- Job: stands on a base plate and carries a vertical spin motor on the spindle's axis. Heights are from the plate's top face.
- Base plate: recess 106 mm in diameter, 2 deep; four 5.5 mm holes on a 113 mm circle, at 45° to the axes.
- Motor: lowered in from above. Its 124 mm flange rests at height 135, with four M5 screws on the same circle. Its 99.92 mm body hangs down to 67 and must be centred; a narrower unit below it reaches 23.
- A vacuum tube leaves to the front at height 31, a cable to the right at 57.
- The motor's own 6.5 mm lead is already fitted. It leaves at height 125, 12° right of straight front.
- A ring of 132 mm bore travels up and down outside. It is open at the front, where the motor's lead passes.
- Load: 6.7 N·m peak torque, up to 4,000 rpm.
- Dry, 20 to 25 °C. 200 a year.

The frame has to put the motor on the recess's centre, so I make it a thick aluminium tube, turned and then milled. A 105.92 mm spigot enters the base recess. At the top, the bore narrows from 102 to 100 mm for the last 20 mm, and only that band guides the motor; the rest stays clear as it goes in.

The outside is 124 mm, like the flange, which leaves 4 mm to the travelling ring. The wall is 11 mm at the foot, so the M5 threads on the 113 mm circle keep 3 mm of metal on each side. Torque is no problem: 6.7 N·m is 30 N a screw.

Two windows, 44 × 56 mm with 8 mm corners, let the vacuum tube and the cable out. They lie between the screws. The motor's lead can't be threaded through a hole during lowering, so it gets a 12 mm slot, open at the top and 16 deep.

The part in build123d (millimetres):

```python
"""Motor frame. Its spigot stands in the base; the top of its bore centres the motor. The base plate's top face lies at z = 15."""

from math import cos, radians, sin
from build123d import *

UP = (0, 0, 1)
DOWN = (0, 0, -1)
RIGHT = (1, 0, 0)
BACK = (0, 1, 0)
CUT = Mode.SUBTRACT
STANDING = (Align.CENTER, Align.CENTER, Align.MIN)


def pair(half, centre=0):
    return (centre - half, centre + half)


def circle(d, count, start, z):
    return [(d / 2 * cos(radians(start + k * 360 / count)), d / 2 * sin(radians(start + k * 360 / count)), z) for k in range(count)]


FLOOR = 5  # underside of the base plate
BASE_T = 10
BASE_TOP = FLOOR + BASE_T
FRAME_OD, FRAME_ID, FRAME_SPIGOT, FRAME_PILOT_Z, FRAME_WINDOW_Z, FRAME_WINDOW_W, FRAME_WINDOW_R = 124, 102, 106, 130, (28, 84), 44, 8
FLANGE_Z = (150, 167)
SPIGOT_H = 2
HOUSING_D = 100
FRAME_BOLTS = (113, 4, 45)
STATOR_H = 23
STATOR_Z = 112
LEAD_OUT_Z = STATOR_Z + STATOR_H + 5
LEAD_OUT_ANGLE = -78
LEAD_SLOT_W, LEAD_SLOT_FLOOR = 12, LEAD_OUT_Z - 6


def facing(point, way):
    """The place at a point whose z axis looks along way."""
    return Plane(origin=point, z_dir=way).location


def block(x, y, z, mode=Mode.ADD):
    with Locations((min(x), min(y), min(z))):
        Box(*(abs(b - a) for a, b in (x, y, z)), align=Align.MIN, mode=mode)


def bosses(d, points, way, length, mode=Mode.ADD):
    with Locations(*[facing(p, way) for p in points]):
        Cylinder(d / 2, length, align=STANDING, mode=mode)


def holes(d, points, way, depth):
    bosses(d, points, way, depth, CUT)


def across(axis, at):
    """The sketch plane across an axis, and the axis. Sketch coordinates are y, z across X; x, z across Y; x, y across Z."""
    return {"X": (Plane.YZ.offset(at), RIGHT), "Y": (Plane.XZ.offset(-at), BACK), "Z": (Plane.XY.offset(at), UP)}[axis]


def outline(plane, corners):
    """A sketch through corners (u, v) or (u, v, radius)."""
    with BuildSketch(plane) as sketch:
        Polygon(*[c[:2] for c in corners], align=None)
        for u, v, radius in [c for c in corners if len(c) == 3]:
            fillet(sketch.vertices().sort_by_distance((u, v, 0))[0], radius)
    return sketch.sketch


def prism(axis, corners, span, mode=Mode.ADD):
    plane, way = across(axis, min(span))
    extrude(outline(plane, corners), amount=abs(span[1] - span[0]), dir=way, mode=mode)


def slab(axis, u, v, radius, span, mode=Mode.ADD):
    """A rectangle with round corners, extruded."""
    prism(axis, [(u[0], v[0], radius), (u[1], v[0], radius), (u[1], v[1], radius), (u[0], v[1], radius)], span, mode)


def turned(profile, mode=Mode.ADD):
    """A profile of (radius, z) corners, revolved about z."""
    revolve(outline(Plane.XZ, profile), Axis.Z, mode=mode)


foot, top, spigot, pilot = BASE_TOP - SPIGOT_H + 0.3, FLANGE_Z[0], FRAME_SPIGOT / 2 - 0.04, HOUSING_D / 2
with BuildPart() as frame:
    turned([(FRAME_ID / 2, foot), (spigot - 0.5, foot), (spigot, foot + 0.5), (spigot, BASE_TOP), (FRAME_OD / 2, BASE_TOP), (FRAME_OD / 2, top), (pilot + 0.6, top), (pilot, top - 1.5),
            (pilot, FRAME_PILOT_Z), (FRAME_ID / 2, FRAME_PILOT_Z - 2)])
    for axis, span in (("Y", (-FRAME_OD, 0)), ("X", (0, FRAME_OD))):
        slab(axis, pair(FRAME_WINDOW_W / 2), FRAME_WINDOW_Z, FRAME_WINDOW_R, span, CUT)  # windows for vacuum line and encoder cable
    with Locations(Rot(0, 0, LEAD_OUT_ANGLE)):
        block((0, FRAME_OD), pair(LEAD_SLOT_W / 2), (LEAD_SLOT_FLOOR, top), CUT)  # the motor's lead sinks into this slot as the motor is lowered
    holes(5, circle(*FRAME_BOLTS, BASE_TOP), UP, 10)
    holes(5, circle(*FRAME_BOLTS, top), DOWN, 10)

result = frame.part
```
